Every transformer needs a plate that shows its ratings for as long as it stands outdoors, in rain, sun and air from −25 to 40 °C. It sits on the front of the cooling fins, about 0.9 m above the ground, where a fitter can read it.

It lies on a flat steel backing of 182 × 132 mm with corners of 4 mm radius, and should not stand out past its edges. The backing is 5 mm thick and has four M5 threads right through, on a rectangle of 164 × 114 mm about its middle.  The plate carries no load but its own weight. The lettering is a separate job. One per unit, 200 a year.

Weather decides the material: stainless 304 sheet, which doesn't rust at its cut edges or under the screw heads. It is laser-cut flat, then lacquered.

The plate is 180 × 130 mm, so 1 mm of backing shows all round and no edge stands out to be caught. Its 3 mm corners run parallel to the backing's 4 mm ones.

Four 5.5 mm holes, 8 mm from the edges, match the threads with 0.5 mm of play. A pan head 9.5 mm across still leaves more than 3 mm of sheet to the edge.

The thickness of 1 mm suits a stock M5 × 6 screw: 5 mm of it is left for the backing, so it uses the whole thread and ends flush with the rear.

The part in OpenSCAD (millimetres):

```openscad
// Rating plate.

$fn = 96;

RATING_W = 180;
RATING_H = 130;
RATING_T = 1;
RATING_EDGE = 8;

hole_d = 5.5;
radius = 3;

eps = 0.01;

module square_of(pitch_u, pitch_v) {
    for (j = [-1, 1], i = [-1, 1])
        translate([i * pitch_u / 2, j * pitch_v / 2])
            children();
}

module blank() {
    offset(r = radius)
        square([RATING_W - 2 * radius, RATING_H - 2 * radius], center = true);
}

module rating_holes() {
    square_of(RATING_W - 2 * RATING_EDGE, RATING_H - 2 * RATING_EDGE)
        translate([0, 0, -eps])
            cylinder(d = hole_d, h = RATING_T + 2 * eps);
}

difference() {
    linear_extrude(height = RATING_T)
        blank();
    rating_holes();
}
```
